- Main cover of a palletizer's arm, 2,180 long. It keeps dust off guides and belt.
- Datum: x from the arm's root, y from its centre plane, z from its lower edge. Outer size 250 × 330.
- Near side (−y): M5 threads in the root plate at x 10, z 43 and 284; M5 nuts in a tray flange at z 34, six from x 362.5 at 355 pitch. Both faces lie at y −123.5.
- Above: three posts with M5 threads at x 450, 1,200 and 1,950, y −62; tops at z 328.5.
- Far side: a separate 1.5 mm service cover at y 123.5, held by five M5 screws at z 315, from x 220 at 440 pitch.
- Tip: a 1.5 mm closing strip, 247 wide, is welded on from x 2,030. It slopes from x 2,050, z 330 down to x 2,180, z 200, then drops straight to z 0.
- It must come off with trays and wiring in place. 30 a year.

A cover that lifts straight off must not wrap round anything. So one sheet forms the near side, the top and a short far lip, and leaves floor and far side open. Trays and cables stay where they are.

It is 1.5 mm DC01, laser cut and folded to an inside radius of 2, then powder coated once the closing strip is welded on. It weighs about 15 kg. The three posts carry the long top, which would drum without them.

The lip is 28 high and lies inside the service cover, so the cover finishes flush at 250 wide. Sheet this thin holds no thread, so the lip has 6.4 holes for pressed-in M5 nuts.

The top ends at x 2,030, but the near side runs on to the tip and follows the closing strip's slope. Just past the top's end its upper edge is 4 mm lower, which frees the end of the bend.

The lowered edge leaves a slot 2.5 high and about 20 long under the closing strip, where dust would enter. A bead of polyurethane sealant closes it, laid after coating because the oven would spoil it. The strip is welded on, so the bead stays whole when the cover comes off. Every hole takes a screw or a nut, since a spare 5.5 hole would let dust in too.

The part in CadQuery (millimetres):

```python
"""Hood top. Near side, top and far lip in one sheet. It lifts off with the trays and the wiring in place."""

import cadquery as cq

CLEAR = {3: 3.4, 4: 4.5, 5: 5.5, 6: 6.6, 8: 9, 10: 11, 12: 13.5, 16: 17.5, 20: 22}
CLINCH_HOLE = 6.4
EDGE_BREAK = 0.3  # ground on the cut edges that a hand meets


def grid(xs, ys):
    return [(x, y) for x in xs for y in ys]


def row(count, pitch, middle=0):
    return [middle + (k - (count - 1) / 2) * pitch for k in range(count)]


ARM_L = 2180
ARM_W = 250
ARM_H = 330
NOSE = 130
HOOD_T = 1.5
ARM_INSIDE = ARM_W - 2 * HOOD_T
ROOT_T, ROOT_SCREWS, TRAY_SCREWS, TRAY_SCREW_Z = 20, [43, 284], row(6, 355, 1250), 34
HOOD_BEND, HOOD_SEAM = 2, ARM_L - NOSE - 20
HOOD_LIP, COVER_SCREWS, COVER_SCREW_Z = 28, row(5, 440, 1100), 315
SPINE_Y = -62
BOSSES = row(3, 750, 1200)


def on_outline(edge):
    """True for the edges along the sheet's outline, on both faces. Round holes stay square, for screws and clinch nuts."""
    if edge.IsClosed() or abs(edge.Length() - HOOD_T) < 0.01:
        return False
    bend_line = abs(edge.Length() - HOOD_SEAM) < 0.01 and edge.Center().z > ARM_H - HOOD_LIP + 1
    return not bend_line


HOOD_ROOT_SCREWS, HOOD_TRAY_SCREWS = grid([ROOT_T / 2], ROOT_SCREWS), grid(TRAY_SCREWS, [TRAY_SCREW_Z])

relief = HOOD_BEND + HOOD_T + 0.5  # frees the bend's end; sealant closes the slot that it leaves under the closing strip
near, far = -ARM_W / 2, ARM_INSIDE / 2
outer = HOOD_BEND + HOOD_T

# the folded sheet: far lip, top and near side
hood = (
    cq.Workplane("YZ")
    .moveTo(far, ARM_H - HOOD_LIP)
    .lineTo(far, ARM_H - outer)
    .tangentArcPoint((-outer, outer))
    .lineTo(near + outer, ARM_H)
    .tangentArcPoint((-outer, -outer))
    .lineTo(near, 0)
    .lineTo(near + HOOD_T, 0)
    .lineTo(near + HOOD_T, ARM_H - outer)
    .tangentArcPoint((HOOD_BEND, HOOD_BEND))
    .lineTo(far - outer, ARM_H - HOOD_T)
    .tangentArcPoint((HOOD_BEND, -HOOD_BEND))
    .lineTo(far - HOOD_T, ARM_H - HOOD_LIP)
    .close()
    .extrude(HOOD_SEAM)
)

# the near side runs on to the nose
side = cq.Workplane("XZ", origin=(0, -ARM_INSIDE / 2, 0))
hood = hood.union(
    side.polyline(
        [
            (HOOD_SEAM, 0),
            (ARM_L, 0),
            (ARM_L, ARM_H - NOSE),
            (ARM_L - NOSE + relief, ARM_H - relief),
            (HOOD_SEAM, ARM_H - relief),
        ]
    )
    .close()
    .extrude(HOOD_T)
)

# screw holes in the side and the top, clinch nut holes in the lip
hood = (
    hood.cut(side.pushPoints(HOOD_ROOT_SCREWS + HOOD_TRAY_SCREWS).circle(CLEAR[5] / 2).extrude(HOOD_T))
    .cut(
        cq.Workplane("XY", origin=(0, 0, ARM_H))
        .pushPoints(grid(BOSSES, [SPINE_Y]))
        .circle(CLEAR[5] / 2)
        .extrude(-HOOD_T)
    )
    .cut(
        cq.Workplane("XZ", origin=(0, ARM_INSIDE / 2, 0))
        .pushPoints(grid(COVER_SCREWS, [COVER_SCREW_Z]))
        .circle(CLINCH_HOLE / 2)
        .extrude(HOOD_T)
    )
)

result = hood.edges().filter(on_outline).chamfer(EDGE_BREAK)
```
